Operators push jigs by hand, with up to 200 N, against a round stop 8 mm in diameter on the table of a marking machine. The stop sits in an M6 thread that runs through a 10 mm aluminium plate and must not come out underneath; the jigs' bases are 10 mm thick and other parts slide across their tops, so it has to stay below that level, yet come out with an ordinary key when a jig doesn't need it. The table sees dust and frequent handling, and 300 stops are needed yearly.

One turned piece does it: an 8 mm head, 9 mm high, on an M6 stud. The head stays 1 mm below the top of the jig's base. The stud is 8 mm long, so it ends 2 mm inside the plate.

A 4.6 mm neck, 2 mm long, under the head lets the thread finish clear and the head seat flat. Even if the neck alone took a 200 N push at the very top, it would see 200 × (9 + 2) / (π × 4.6³/32) = 230 MPa at its lower end, close to the 240 MPa or so at which annealed 303 yields. The seated head relieves it.

With a round head the key has to go in from above, so there is a 4 mm hexagon socket, 3.5 mm deep, broached over a pilot hole of 4.1 mm. About 1.7 mm of wall remains at its corners. Stainless 303 turns easily and needs no coating that jigs would wear off; it is passivated. A 0.5 mm chamfer on top guides the jig past.

The part in build123d (millimetres):

```python
"""Stop pin."""

from build123d import *

LEAD_IN = 0.5
STOP_D, STOP_H, STOP_KEY = 8, 9, 4
STOP_STUD, STOP_NECK_D, STOP_NECK_L, STOP_SOCKET, STOP_PILOT = 8, 4.6, 2, 3.5, 5
DOWN = (Align.CENTER, Align.CENTER, Align.MAX)


def drilled(d, depth):
    Cylinder(d / 2, depth, align=DOWN, mode=Mode.SUBTRACT)


def outline(corners):
    """A face through corners (u, v) or (u, v, radius)."""
    with BuildSketch() as sketch:
        with BuildLine():
            Polyline(*[corner[:2] for corner in corners], close=True)
        make_face()
        for u, v, radius in (corner for corner in corners if len(corner) == 3):
            fillet(sketch.vertices().sort_by_distance((u, v, 0))[0], radius)
    return sketch.sketch


def turned(corners):
    """A body of revolution about z from corners (radius, z)."""
    with BuildPart() as body:
        with BuildSketch(Plane.XZ):
            add(outline(corners))
        revolve(axis=Axis.Z)
    return body.part


head, stud, neck = STOP_D / 2, 6 / 2, STOP_NECK_D / 2
with BuildPart() as pin:
    add(turned([(0, -STOP_STUD), (neck, -STOP_STUD), (stud, stud - neck - STOP_STUD), (stud, -STOP_NECK_L), (neck, -STOP_NECK_L), (neck, 0),
                (head, 0), (head, STOP_H - LEAD_IN), (head - LEAD_IN, STOP_H), (0, STOP_H)]))
    with Locations((0, 0, STOP_H)):
        drilled(STOP_KEY + 0.1, STOP_PILOT)
    with BuildSketch(Plane.XY.offset(STOP_H)):
        RegularPolygon(STOP_KEY / 2, 6, major_radius=False)
    extrude(amount=-STOP_SOCKET, mode=Mode.SUBTRACT)

result = pin.part
```
